In a painting robot's wrist with two oblique joints, one fixed gear must make the third housing turn back as the middle one turns forward, so that the wrist bends evenly; 200 a year. From its seat on the first housing (a 101 mm bore, five M4 at 108 to 252° and 6 mm dowels at 126 and 234° on a 90 mm circle) it reaches up inside a turning hub of 82 mm bore to an equal 28-tooth bevel gear, 78 mm in pitch diameter, whose axis meets its own at 70°, at 72 mm height. It also holds two 71 × 5 mm bearing rings from 26 to 36 mm for a hollow gear inside it, which carries up to 60 Nm and pushes them sideways with up to 4.4 kN, must leave the space beyond x = 14 mm free up to 14.4 mm height, and outside 80 mm diameter up to 16.5 mm, for another gear, and passes up to 130 Nm. Heights count from the underside of its foot, which a shim holds 0.46 mm above the seat.

The teeth sit some 50 mm above the seat with moving parts inside and outside, so the piece is a tube with a foot below and teeth on its upper rim. The hub's 82 mm bore allows 78 mm outside; the 71 mm rings leave a 3.5 mm wall.

At 130 Nm the short teeth bear about 3.6 kN, so they need a hard case: 16MnCr5, turned, the bevel teeth milled and hardened, the bearing seat ground. I use stub teeth, which are stronger at the root.

The foot is 100.92 mm across and 5 mm thick, and centres itself in the 101 mm bore. Screws and dowels all lie on one side, because beyond x = 12 mm the foot and the tube are cut away to 16 mm height for the neighbouring gear.

A groove under the bearings takes a retaining ring. A shim below the foot sets the mesh.

The model, in build123d:

```python
"""Tie gear. Stands on the first wedge by a half foot, and reaches through the middle wedge to the third wedge's hub."""

import math
from build123d import *

SUB = Mode.SUBTRACT
UP = (Align.CENTER, Align.CENTER, Align.MIN)
OVER = Rot(180, 0, 0)


def sin(degrees):
    return math.sin(math.radians(degrees))


def cos(degrees):
    return math.cos(math.radians(degrees))


def tan(degrees):
    return math.tan(math.radians(degrees))


def polar(radius, degrees):
    return radius * cos(degrees), radius * sin(degrees)


def circle(pcd, angles):
    return [polar(pcd / 2, a) for a in angles]


def spaced(count, start=0.0):
    return [start + k * 360 / count for k in range(count)]


CLEAR = {3: 3.4, 4: 4.5, 5: 5.5, 6: 6.6, 8: 9, 10: 11, 12: 13.5, 16: 17.5, 20: 22}
CLIP_T, GROOVE_W, GROOVE_DEPTH = 1.2, 1.3, 0.8  # spiral retaining rings
OBLIQUE = 35
APEX = 72
TIE_BEVEL = (33.5, 39, 28, 2 * OBLIQUE)
ADDENDUM, DEDENDUM = 0.75, 1.0  # stub teeth
BEVEL_BACKLASH = 0.15
SHIM = 0.5
IDLER_BEARING = (60, 71, 5)
TIE_SEAT = 26
RING_PRESS = 0.004


def at(points, z=0.0, frame=Location(), down=False):
    """Places on the face at z of a frame; their z points out of the material."""
    return [frame * Pos(x, y, z) * (OVER if down else Location()) for x, y in points]


def disc(d, z0, z1, points=((0, 0),), frame=Location(), mode=Mode.ADD):
    with Locations(*at(points, z0, frame)):
        Cylinder(d / 2, z1 - z0, align=UP, mode=mode)


def bore(d, z0, z1, points=((0, 0),), frame=Location()):
    disc(d, z0, z1, points, frame, SUB)


def block(x0, x1, y0, y1, z0, z1, frame=Location(), mode=Mode.ADD):
    with Locations(frame * Pos(x0, y0, z0)):
        Box(x1 - x0, y1 - y0, z1 - z0, align=Align.MIN, mode=mode)


def outline(points, frame=Location()):
    return frame * Face(Wire.make_polygon([Vector(*p) for p in points]))


def run(z, *steps):
    """Corners (diameter, z) of a stepped contour that starts at z; each step is (diameter, the z at which it ends)."""
    ends = [z, *(end for _, end in steps)]
    return [(d, v) for (d, _), a, b in zip(steps, ends, ends[1:]) for v in (a, b)]


def half_section(outside, inside=0, lead=0.4):
    """The face that is revolved for a turned piece. inside: corners, or a plain bore. Square outer corners get a lead-in, except at narrow grooves."""
    if not isinstance(inside, list):
        inside = [(inside, outside[0][1]), (inside, outside[-1][1])]
    loop, points = [Vector(d / 2, z) for d, z in outside + inside[::-1]], []
    for k, here in enumerate(loop):
        before, back, on, after = (loop[(k + i) % len(loop)] for i in (-2, -1, 1, 2))
        come, go = here - back, on - here
        grooved = any(abs(abs(a.Y - b.Y) - GROOVE_W) < 1e-6 for a, b in ((before, back), (on, after)))
        if lead and here.X > 0 and come.cross(go).Z > 0 and abs(come.dot(go)) < 1e-9 and min(come.length, go.length) > 2.2 * lead and not grooved:
            points += [here - come.normalized() * lead, here + go.normalized() * lead]
        else:
            points.append(here)
    return outline([(p.X, 0, p.Y) for p in points])


def involute(module, teeth, radius, backlash):
    """Half the angle that a tooth fills at a radius, in radians."""
    pitch = module * teeth / 2
    roll = [math.acos(min(1, pitch * cos(20) / r)) for r in (pitch, radius)]
    return (math.pi * module / 2 - backlash / 2) / (2 * pitch) + math.tan(roll[0]) - roll[0] - math.tan(roll[1]) + roll[1]


def bevel_point(gear, across, height):
    """A point of a bevel gear whose teeth look up at an apex in the origin: across and above the pitch point on x at the outer radius."""
    _, radius, _, angle = gear
    return Vector(radius + height * sin(angle / 2), across, -radius * tan(angle / 2) + height * cos(angle / 2))


def bevel_flank(gear):
    """Root, pitch and tip point of one flank of the gap on x, by Tredgold's equivalent spur gear."""
    _, radius, teeth, angle = gear
    module, spur = 2 * radius / teeth, radius / sin(angle / 2)
    turns = [(r, math.pi * module / (2 * spur) - involute(module, 2 * spur / module, r, BEVEL_BACKLASH)) for r in (spur - DEDENDUM * module, spur, spur + module)]
    return [bevel_point(gear, r * math.sin(t), r * math.cos(t) - spur) for r, t in turns]


def bevel_tips(gear, apex, way):
    """Corners (diameter, z) of the tip cone, inner and outer; way is 1 for teeth that look up at the apex, -1 for down."""
    tip = bevel_point(gear, 0, ADDENDUM * 2 * gear[1] / gear[2])
    return [(2 * r, round(apex + way * tip.Z * r / tip.X, 2)) for r in gear[:2]]


def bevel_gaps(gear, apex, way, tooth_on_x):
    flank, rims = bevel_flank(gear), []
    for size in ((gear[0] - 0.5) / flank[2].X, (gear[1] + 0.2) / flank[0].X):
        left, right = ([Vector(p.X, side * p.Y, p.Z) * size for p in flank] for side in (1, -1))
        rims.append(Wire([Edge.make_three_point_arc(*left), Edge.make_line(left[2], right[2]), Edge.make_three_point_arc(*right[::-1]), Edge.make_line(right[0], left[0])]))
    gap = Solid.make_loft(rims, ruled=True)
    return [Pos(0, 0, apex) * Rot(0, 0, a) * (OVER if way < 0 else Location()) * gap for a in spaced(gear[2], tooth_on_x * 180 / gear[2])]


TIE_BOLTS, TIE_DOWELS = circle(90, range(108, 253, 36)), circle(90, (126, 234))  # with 130 N m in this gear and 60 in the hollow one inside it, a dowel bears 3.9 kN, and a screw 1.3


def grooved(d, z, way):
    """Steps up to and through the groove of a retaining ring at z: way is 1 in a bore, -1 on a shaft."""
    return (d, z), (d + way * 2 * GROOVE_DEPTH, z + GROOVE_W)


def groove_below(seat):
    """Where the groove starts whose retaining ring holds a shim tight under a bearing's face."""
    return seat - SHIM - CLIP_T


IDLER_TOP = TIE_SEAT + 2 * IDLER_BEARING[2]
IDLER_SEAT = [*grooved(IDLER_BEARING[1], groove_below(TIE_SEAT), 1), (IDLER_BEARING[1] - RING_PRESS, IDLER_TOP)]
TIE_FOOT_D, TIE_FOOT, TIE_CUT = 100.92, 5, (12, 16)

inner, outer = bevel_tips(TIE_BEVEL, APEX, 1)
with BuildPart() as p:
    revolve(half_section(run(0, (TIE_FOOT_D, TIE_FOOT), outer), run(0, *IDLER_SEAT, inner)), Axis.Z)
    block(TIE_CUT[0], 60, -60, 60, 0, TIE_CUT[1], mode=SUB)
    bore(CLEAR[4], 0, TIE_FOOT, TIE_BOLTS)
    bore(6.01, 0, TIE_FOOT, TIE_DOWELS)
    add(bevel_gaps(TIE_BEVEL, APEX, 1, True), mode=SUB)

result = p.part
```
